- Holds a lens's glass and iris; 6,000 a year. Sizes z run forward from the camera flange; angles anticlockwise from the focus index, seen from the front.
- Carrier: 32.5 mm bore, z 8.5–14; shim to z 15.2; M32 x 0.5 lock ring behind; M2 guide screw at 180°, z 11.9.
- Rear glasses: 21 mm, front land z 15.3; 26 mm, z 5.6–7.2; M27 x 0.5 retainer.
- Iris: ten 1.52 x 1.4 mm pins on 12 mm radius, 0.8 mm blade room, 16 mm opening. Drive ring 30.3 mm, 4.2 mm high; its 2.2 mm pin sweeps 173–271° at z 21.9.
- Front cell and lens: 31.5 mm.
- Aperture ring: 35.1 mm bore, z 15.2–35.3; M2 stop screw at 18°, z 16.8; 1.5 mm click ball on 19.1 mm radius, seven places 16° apart, clockwise from 180°.
- M39 x 0.5 name ring, z 38–40.5, holds the front cell and glass; filters screw into the same thread ahead of it. Hood groove 42.2 x 1.85 mm.
- Front edge: 150 N sideways. Aperture ring: twist 1.5 N m against the stop screw.

Everything that sets the aperture scale belongs in one piece: pivot holes, dimples, index and stop-screw hole. Then no joint can shift one against another. Aluminium 6061-T6 keeps this large part light. It is turned, drilled, milled and black anodised.

A 3.2 mm thick plate with a 16.6 mm opening separates the rear glass from the iris and takes the ten 1.6 mm pivot holes. In front, stepped bores drop the drive ring onto a ledge at z 19.3 and stop the front cell at z 23.62, which leaves the drive ring 0.12 mm end play.

The drive pin needs a 2.5 mm high slot through the wall. About 155 mm² of wall remains beside it, and 150 N sideways on the front edge bends it to an estimated 6 MPa.

The shoulder at z 15.2 takes the shim. The 44 mm rim traps the aperture ring and carries the filter thread and hood groove. Threads end in reliefs.

The model, in CadQuery:

```python
"""Head body."""

from math import cos, radians, sin, sqrt, tan
import cadquery as cq

FIT = 0.03
END_PLAY = 0.12
EDGE = 0.2  # chamfer
RELIEF = 1.3
UNDERCUT = 0.4
PEG_D = 2
PEG_HEAD_D = 3
PEG_HOLE_L = 4.2
SPOT_D, SPOT_ANGLE = 1.2, 118  # drill points: the aperture index and the click dimples
KEY_AT = 180
GUIDE_Z = 11.9  # the screw that keys the head in the tube
SEAT_R, SEAT_Z = 16.25, (8.5, 14)  # seat of the optical head
SHIM_T = 1.2
GLASS = {"front": (29.1, 100, 4.4, 15.75, 15),  # n 1.72
         "second": (19.7, 32.9, 4.6, 13, 11.2),  # n 1.72
         "third": (40, 12.5, 2, 12, 9),  # n 1.70
         "doublet": (-14.9, -22.5, 5.2, 10.5, 8.6),  # n 1.63 and 1.72, cemented on a flat and bought as one
         "rear": (0, -29.8, 4.6, 13, 11.9)}  # n 1.72
VERTEX = {"front": 34, "second": 29.2, "third": 25.6, "doublet": 7.4, "rear": 2.6}  # of each rear face
RIM = {name: glass[3] + FIT for name, glass in GLASS.items()}
TAIL_R, TAIL_Z, RETAINER_R = 15, 2.5, 13.5  # M27 x 0.5 inside
LOCK_THREAD_R, LOCK_THREAD_Z = 16, 5.3  # M32 x 0.5
BODY_R, SHOULDER_Z = 17.5, SEAT_Z[1] + SHIM_T  # bears the aperture ring
STOPS, STEP, OVERTRAVEL = 6, 16, 1
CLICKS = [stop * STEP for stop in range(STOPS + 1)]
ENDS = (-OVERTRAVEL, CLICKS[-1] + OVERTRAVEL)
PEG_AT, PEG_Z = 18, SHOULDER_Z + PEG_HEAD_D / 2 + 0.1  # the stop screw, between the ends of a gap in the ring's skirt
BLADES = 10
PIVOT_R = 12
PIN_HOLE = 1.6
PIN_L = 1.4
FLOOR_Z, FLOOR_BORE, BLADE_ROOM, BLADE_BORE = 18.5, 8.3, 0.8, 14.2
DRIVE_R = 15.2
HUB_L = 4.2
PLATE_Z = FLOOR_Z + BLADE_ROOM
DRIVE_AT, DRIVE_Z = 270, 21.9
DRIVE_SLOT, SAW_D, SAW_R = 2.5, 12, 20.8
SAW_ARC = (DRIVE_AT - ENDS[1], DRIVE_AT - ENDS[0])
CELL_STEP = PLATE_Z + HUB_L + END_PLAY
RING_Z = (31.5, 35.3)
BALL_AT = 180
BALL_R = 19.1
RIM_R, RIM_Z = 22, (RING_Z[1] + END_PLAY, 43.5)
HOOD_Z, HOOD_W, HOOD_R = 38.9, 1.85, 21.1  # groove for a clip-on hood
MARK_Z = 37.7
FILTER_R = 19.5
FILTER_FLOOR = 36.7
FLARE_R = 17.2
FLARE_Z = 34.1
SPOT_H = SPOT_D / 2 / tan(radians(SPOT_ANGLE / 2))


def polar(r, angle):
    return r * cos(radians(angle)), r * sin(radians(angle))


def radial(r, angle, z):
    """A workplane at radius r whose z axis points outward."""
    return cq.Workplane(cq.Plane((*polar(r, angle), z), (0, 0, 1), (*polar(1, angle), 0)))


def sag(radius, r):
    return radius * (1 - sqrt(1 - (r / radius) ** 2)) if radius else 0


def front_z(name, r):
    front, _, thick, _, clear = GLASS[name]
    return VERTEX[name] + thick - sag(front, min(r, clear) if front < 0 else r)


def rear_z(name, r):
    _, rear, _, _, clear = GLASS[name]
    return VERTEX[name] - sag(rear, min(r, clear) if rear > 0 else r)


def turned(*corners):
    """Revolves a half section of corners (r, z), or (r, z, chamfer)."""
    points = []
    for before, corner, after in zip(corners[-1:] + corners, corners, corners[1:] + corners):
        here = cq.Vector(*corner[:2])
        points += [here + (cq.Vector(*p[:2]) - here).normalized() * corner[2] for p in (before, after)] if corner[2:] else [here]
    return cq.Workplane("XZ").polyline(points).close().revolve(360, (0, 0, 0), (0, 1, 0))


seat, glass = front_z("doublet", RIM["doublet"]), rear_z("rear", GLASS["rear"][4])
step = rear_z("doublet", GLASS["doublet"][3]) - 0.2
body = turned(
    (RETAINER_R, TAIL_Z), (TAIL_R, TAIL_Z, EDGE), (TAIL_R, LOCK_THREAD_Z), (LOCK_THREAD_R, LOCK_THREAD_Z, 0.3),
    (LOCK_THREAD_R, SEAT_Z[0]), (LOCK_THREAD_R - UNDERCUT, SEAT_Z[0]), (LOCK_THREAD_R - UNDERCUT, SEAT_Z[0] + RELIEF),
    (SEAT_R - FIT, SEAT_Z[0] + RELIEF), (SEAT_R - FIT, SHOULDER_Z), (BODY_R, SHOULDER_Z, EDGE / 2), (BODY_R, RIM_Z[0]), (RIM_R, RIM_Z[0], EDGE),
    (RIM_R, HOOD_Z), (HOOD_R, HOOD_Z), (HOOD_R, HOOD_Z + HOOD_W), (RIM_R, HOOD_Z + HOOD_W), (RIM_R, RIM_Z[1], EDGE),
    (FILTER_R, RIM_Z[1]), (FILTER_R, FILTER_FLOOR + RELIEF), (FILTER_R + 0.1, FILTER_FLOOR + RELIEF), (FILTER_R + 0.1, FILTER_FLOOR),
    (FLARE_R, FILTER_FLOOR), (RIM["front"], FLARE_Z), (RIM["front"], CELL_STEP), (DRIVE_R, CELL_STEP), (DRIVE_R, PLATE_Z), (BLADE_BORE, PLATE_Z), (BLADE_BORE, FLOOR_Z),
    (FLOOR_BORE, FLOOR_Z), (FLOOR_BORE, seat), (RIM["doublet"], seat), (RIM["doublet"], step, EDGE), (RIM["rear"], step),
    (RIM["rear"], glass + RELIEF - 0.3), (RETAINER_R + 0.1, glass + RELIEF - 0.3), (RETAINER_R + 0.1, glass - 0.3), (RETAINER_R, glass - 0.3))

pin_holes = (cq.Workplane("XY", origin=(0, 0, FLOOR_Z))
             .polarArray(PIVOT_R, 0, 360, BLADES).circle(PIN_HOLE / 2).extrude(-PIN_L))
body = body.cut(pin_holes)

start, end = SAW_ARC
middle = (start + end) / 2
inner, outer = SAW_R - SAW_D / 2, SAW_R + SAW_D / 2
drive_slot = (cq.Workplane("XY", origin=(0, 0, DRIVE_Z))
              .moveTo(*polar(inner, start))
              .threePointArc(polar(inner, middle), polar(inner, end))
              .tangentArcPoint(polar(outer, end), relative=False)
              .threePointArc(polar(outer, middle), polar(outer, start))
              .tangentArcPoint(polar(inner, start), relative=False)
              .close().extrude(DRIVE_SLOT / 2, both=True))
body = body.cut(drive_slot)

for place in (radial(SEAT_R - FIT, KEY_AT, GUIDE_Z), radial(BODY_R, PEG_AT, PEG_Z)):
    body = body.cut(place.circle(PEG_D / 2).extrude(-PEG_HOLE_L))

# click dimples and aperture index
spots = [((*polar(BALL_R, BALL_AT - a), RIM_Z[0]), (0, 0, 1)) for a in CLICKS]
spots.append(((RIM_R, 0, MARK_Z), (-1, 0, 0)))
for point, inward in spots:
    body = body.cut(cq.Workplane(obj=cq.Solid.makeCone(SPOT_D / 2, 0, SPOT_H, cq.Vector(*point), cq.Vector(*inward))))

result = body
```
